300,000 of these gears a year go into the side-brush drive of a floor robot. The gear links motor and spindle, for about 26:1 overall in very little height.

Datum: the gear pin's axis, z = 0 at the case floor.
- Fixed 2 mm steel pin; the cover's thrust face, 5 mm across, is at z = 7.9.
- Spindle wheel: acetal, 46 teeth, module 0.5, profile shift −0.4, 14 mm away, from z = 0.7 to 4.2.
- Motor pinion: acetal, 10 teeth, module 0.5, profile shift +0.4, 16.5 mm away, from z = 4.0 to 9.0.
- A fixed post of the cover, 3 mm thick, stands 18 mm from the pin.
- Spindle torque 0.02 N·m, with 0.08 N·m peak when the brush catches. This gear turns at about 1,070 rpm.
- No lubrication; a little dust gets in.

To reach 26:1 in two stages the gear needs 10 teeth below and 56 above. The 56-tooth wheel is larger than the distance to the spindle, so it has to pass over the spindle wheel. Its underside runs 0.6 mm above that wheel, or 0.4 mm once the spindle has risen by its play, and its rim clears the cover's post by about 2 mm.

The gear's lean needs that 0.4 mm. The bore's 0.15 mm of play lets the gear lean on its foot, and the rim then sinks by 0.15 / 7.5 × (14.3 − 3.2) = 0.2 mm. The large wheel therefore starts at z = 4.8, which leaves 0.2 mm over the risen spindle wheel with the gear leaning. If it started at z = 4.5, it would have only 0.1 mm there before any lean, and the rim could rub.

Ten teeth on a 2 mm pin leave little material. A profile shift of +0.4 widens the roots and leaves 1 mm of wall round the 2.15 mm bore. The large wheel takes −0.4 to suit the motor pinion. At peak torque the small teeth carry 0.08 / 0.0115 = 7 N.

The material is unfilled nylon, since both mates are acetal and the gear runs dry. It is 7.5 mm long, with 0.4 mm of end play.

A ring-shaped recess, 1.2 mm deep, thins the large wheel to 1.5 mm between hub and rim. The gate is on the hub's end face, between the cover's 5 mm thrust face and the hub's 8.4 mm edge, so its stub does not rub on the cover and no tooth carries a gate mark.

The part in build123d (millimetres):

```python
"""Side cluster gear."""

import math
from build123d import *

DRAFT = 1.0
SIDE_MODULE = 0.5
SIDE_TEETH = (56, 10)
SIDE_SHIFT = 0.4


def polar(r, angle, about=(0, 0)):
    return about[0] + r * math.cos(math.radians(angle)), about[1] + r * math.sin(math.radians(angle))


def disc(d, x=0, y=0):
    return Face(Wire.make_circle(d / 2, Plane((x, y, 0))))


def discs(d, points):
    return [disc(d, x, y) for x, y in points]


def gear(module, teeth, shift=0.0):
    """20 degree involute teeth, the first on +x, thinned by 0.08 module."""
    pitch = module * teeth / 2
    base, tip, root = pitch * math.cos(math.radians(20)), pitch + module * (0.95 + shift), pitch - module * (1.25 - shift)
    involute = lambda r: math.tan(a := math.acos(min(base / r, 1))) - a
    half = lambda r: math.degrees(module * (math.pi / 2 + 2 * shift * math.tan(math.radians(20)) - 0.08) / (2 * pitch) + involute(pitch) - involute(r))
    low = base if base > root + 0.05 else root
    edges = []
    for k in range(teeth):
        at = lambda r, side, tooth=k: polar(r, 360 * tooth / teeth + side * half(r))
        flank = (low, (low + tip) / 2, tip)
        edges += [Edge.make_line(at(root, -1), at(low, -1))] if low > root else []
        edges += [Edge.make_three_point_arc(*(at(r, -1) for r in flank)), Edge.make_line(at(tip, -1), at(tip, 1)), Edge.make_three_point_arc(*(at(r, 1) for r in flank[::-1]))]
        edges += [Edge.make_line(at(low, 1), at(root, 1))] if low > root else []
        edges.append(Edge.make_line(at(root, 1), at(root, -1, k + 1)))
    return Face(Wire(edges))


def prism(face, start, end, draft=DRAFT, along="z", r=0):
    """The outline, full size at `start`, drawn to `end`, narrowing by the draft and rounded there by `r`. Along x it is (y, z), along y it is (x, z)."""
    plane, start, end = {"z": (Plane.XY, start, end), "x": (Plane.YZ, start, end), "y": (Plane.XZ, -start, -end)}[along]
    solid = Solid.extrude(face, (0, 0, end - start))
    if draft:
        sides = [f for f in solid.faces() if f.geom_type != GeomType.PLANE or abs(f.normal_at().Z) < 0.5]
        solid = solid.draft(sides, Plane.XY, math.copysign(1, end - start) * draft)
    if r:
        solid = solid.fillet(r, solid.faces().sort_by(Axis.Z)[-1 if end > start else 0].edges())
    return solid.moved(plane.location * Location((0, 0, start)))


def pad(faces, start, end, draft=DRAFT, along="z", mode=Mode.ADD, r=0):
    add([prism(face, start, end, draft, along, r) for face in (faces if isinstance(faces, list) else [faces])], mode=mode)


def pocket(faces, start, end, draft=DRAFT, along="z", r=0):
    pad(faces, start, end, draft, along, Mode.SUBTRACT, r)


def holes(d, points, start, end, along="z"):
    pocket(discs(d, points), start, end, 0, along)


with BuildPart() as cluster:
    pad(gear(SIDE_MODULE, SIDE_TEETH[1], SIDE_SHIFT), 0, 4.8, 0)
    pad(gear(SIDE_MODULE, SIDE_TEETH[0], -SIDE_SHIFT), 4.8, 7.5, 0)  # clears the risen spindle wheel even when the gear leans
    pocket(disc(23).cut(disc(8.4)).faces()[0], 7.5, 6.3, 0)
    holes(2.15, [(0, 0)], 0, 7.5)

result = cluster.part
```
